To keep a gripper level, a crank on a robot's elbow axis passes the pull of one rod on to another: the rear rod acts 295 mm from the axis, 25° above the rearward horizontal, with up to 1.2 kN, and the front rod 165 mm away, 21° forward of upright, with up to 1.9 kN. Both rods lie in one plane, and from it each rod's spacer ends at 18.5 mm, its 20 mm pin at 32.5 mm and its M12 screw at 53.5 mm, while the lower arm's head fills the space round the axis up to 62.5 mm. Behind that head the crank turns on two 30206 taper bearings, 62 mm outside, with cone backs at 75.5 and 115.5 mm, behind a 62 × 7 mm seal, and under an 84 mm cap with four M4 on 73 mm; 300 a year.

The crank rides on the lower arm, so it is cast in A356, in green sand, and fed through its three bosses.

Its plate must pass behind the arm's head, while the rods run in front. Two long bosses, about 50 mm across, reach forward to the pins. The rods thus pull 82.5 mm off the plate's middle and would twist two separate arms. So the eyes are also joined to each other, and the crank is a triangle: a rim 28 mm deep round an 8 mm web.

The hub is bored for both bearing cups, with a 5.5 mm rib between them as their shoulder. Their backs face each other, which spreads the load lines outward against the tipping pull. The seats are 0.04 mm under 62 mm, a press fit for the outer rings.

Each pin seat is 20 mm wide and 15 mm deep, so the pin stays 1 mm off its floor. An M12 thread 24 mm long follows, deep enough for a strong hold in aluminium.

The part in CadQuery (millimetres):

```python
"""Bell crank. It turns about the y axis; +x is the rear and +z is up. The rods' plane is at y = 97.5, and the brief's depths count from there toward +y."""

import math
import cadquery as cq


def polar(r, angle, about=(0, 0)):
    return (about[0] + r * math.cos(math.radians(angle)), about[1] + r * math.sin(math.radians(angle)))


REAR_ARM = polar(295, 25)  # the rear rod's eye, from the crank's axis
HORN = polar(165, 111)  # the front rod's eye, from the crank's axis
EYES = [REAR_ARM, HORN]
STOCK = 3  # machining allowance on castings
DRAFT = 1.5
LEAD = 0.5  # lead-in chamfer of seats and shafts
P7 = -0.04
PITCH = {4: 0.7, 12: 1.75}
CRANK_SIDE = [(0, 0, 42), (219, -89, -190), (*REAR_ARM, 26), (29, -821, 1000), (*HORN, 26), (-243, 20, -200)]
CRANK_POCKET = [(6, 78, 32), (219, -89, -190), (211, 132, 27), (-3, 144, 33)]
CRANK_Y, CRANK_T, CRANK_HUB_Y, CRANK_HUB_BACK, CRANK_HUB_D = 166, 28, 162, 218, 84
CRANK_BEARING, CRANK_BEARING_Y = (30, 62, 17.25, 16, 14), (173, 213)  # 30206
CAP_SCREWS = [polar(36.5, 45 + 90 * k) for k in range(4)]
ROD_Y = 97.5
BALL_W = 25
PIN_D = 20
PIN_SEAT = 14
SPACER_T = 6
BOSS_D, BOSS_Y = 50, ROD_Y + BALL_W / 2 + SPACER_T


def side(y):
    """A workplane for (x, z) at y. It faces -y."""
    return cq.Workplane("XZ", origin=(0, y, 0))


def spans(circles, inset=0):
    """The straights of a belt run anticlockwise round circles (x, y, r); it passes inside those with a negative r."""
    out = []
    for (x0, y0, r0), (x1, y1, r1) in zip(circles, circles[1:] + circles[:1]):
        way = math.degrees(math.atan2(y1 - y0, x1 - x0) - math.asin((r1 - r0) / math.hypot(x1 - x0, y1 - y0)))
        out.append((polar(r0 - inset, way - 90, (x0, y0)), polar(r1 - inset, way - 90, (x1, y1)), way))
    return out


def belt(y, circles, inset=0):
    """The wire of that belt, at y."""
    runs = spans(circles, inset)
    outline = side(y).moveTo(*runs[-1][1])
    for (x, z, r), (_, _, way_in), (end, stop, way_out) in zip(circles, runs[-1:] + runs, runs):
        turn = (way_out - way_in) % 360 if r > 0 else -((way_in - way_out) % 360)
        outline = outline.threePointArc(polar(r - inset, way_in + turn / 2 - 90, (x, z)), end).lineTo(*stop)
    return outline.close().val()


def lean(height, angle=DRAFT):
    return height * math.tan(math.radians(angle))


def drafted(circles, *steps):
    """A body through one outline at several places (y, inset)."""
    wires = [belt(y, circles, inset) for y, inset in steps]
    return cq.Workplane(obj=cq.Solid.makeLoft(wires, True))


def boss(spot, d, foot, top, angle=DRAFT):
    """A round boss, d across at its foot."""
    height = abs(top - foot)
    cone = cq.Solid.makeCone(
        d / 2, d / 2 - lean(height, angle), height,
        cq.Vector(spot[0], foot, spot[1]), cq.Vector(0, math.copysign(1, top - foot), 0),
    )
    return cq.Workplane(obj=cone)


def webbed(outline, pocket, near, thick, web):
    """A plate of I-section, parted in its middle."""
    mid = near + thick / 2
    plate = drafted(outline, (near, lean(thick / 2, 2)), (mid, 0), (near + thick, lean(thick / 2, 2)))
    plate = plate.faces("|Y").edges().fillet(3)
    for way, floor in ((-1, ">Y"), (1, "<Y")):
        hollow = drafted(pocket, (mid + way * (thick / 2 + 1), 8), (mid + way * web / 2, 10))
        plate = plate.cut(hollow.faces(floor).edges().fillet(4))
    return plate


def bell_crank_casting():
    mid = CRANK_Y + CRANK_T / 2
    crank = webbed(CRANK_SIDE, CRANK_POCKET, CRANK_Y, CRANK_T, 8)
    for top in (CRANK_HUB_Y - STOCK, CRANK_HUB_BACK + STOCK):
        crank = crank.union(boss((0, 0), CRANK_HUB_D + 3, mid, top))
    for eye in EYES:
        crank = crank.union(boss(eye, BOSS_D + 4, mid, BOSS_Y - STOCK, 3))
        crank = crank.union(boss(eye, BOSS_D + 4, mid, CRANK_Y + CRANK_T + 2, 3).faces(">Y").edges().fillet(3))
    crank = crank.cut(boss((0, 0), 52, CRANK_HUB_Y - STOCK, mid, 3))
    far_d = 52 + 2 * lean(CRANK_HUB_BACK + CRANK_HUB_Y - 2 * mid, 3)
    return crank.cut(boss((0, 0), far_d, CRANK_HUB_BACK + STOCK, mid, 3))


def bored(start, stop, d, spots=((0, 0),)):
    """Round recesses from one y to another."""
    return side(start).pushPoints(list(spots)).circle(d / 2).extrude(start - stop)


def tapped(start, way, spots, d, depth):
    """Threaded holes with their deeper pilots; way: 1 toward +y, -1 toward -y."""
    pilot = bored(start, start + way * (depth + 2.5 * PITCH[d]), d - PITCH[d], spots)
    return bored(start, start + way * depth, d, spots).union(pilot)


BORE = cq.selectors.RadiusNthSelector(0)  # the inner rim of a ring face
SEAT_D = CRANK_BEARING[1] + P7

crank = bell_crank_casting()

# hub face, shaft passage and near bearing seat
crank = (
    crank.cut(bored(CRANK_HUB_Y - STOCK, CRANK_HUB_Y, CRANK_HUB_D + 6))
    .cut(bored(CRANK_HUB_Y, CRANK_BEARING_Y[1] - CRANK_BEARING[2] + 1, CRANK_BEARING[1] - 6))
    .cut(bored(CRANK_HUB_Y, CRANK_BEARING_Y[0] + CRANK_BEARING[2], SEAT_D))
    .faces(cq.selectors.NearestToPointSelector((0, CRANK_HUB_Y, 0)))
    .edges(BORE)
    .chamfer(LEAD)
)

# pin faces, pin seats and pin screws
crank = (
    crank.cut(bored(BOSS_Y - STOCK, BOSS_Y, BOSS_D + 2, EYES))
    .cut(bored(BOSS_Y, BOSS_Y + PIN_SEAT + 1, PIN_D, EYES))
    .faces("<Y")
    .edges(BORE)
    .chamfer(LEAD)
    .cut(tapped(BOSS_Y + PIN_SEAT + 1, 1, EYES, 12, 24))
)

# cap face, far bearing seat and cap screws
crank = (
    crank.cut(bored(CRANK_HUB_BACK + STOCK, CRANK_HUB_BACK, CRANK_HUB_D + 6))
    .cut(bored(CRANK_HUB_BACK, CRANK_BEARING_Y[1] - CRANK_BEARING[2], SEAT_D))
    .faces(">Y")
    .edges(BORE)
    .chamfer(LEAD)
    .cut(tapped(CRANK_HUB_BACK, -1, CAP_SCREWS, 4, 10))
)

result = crank
```
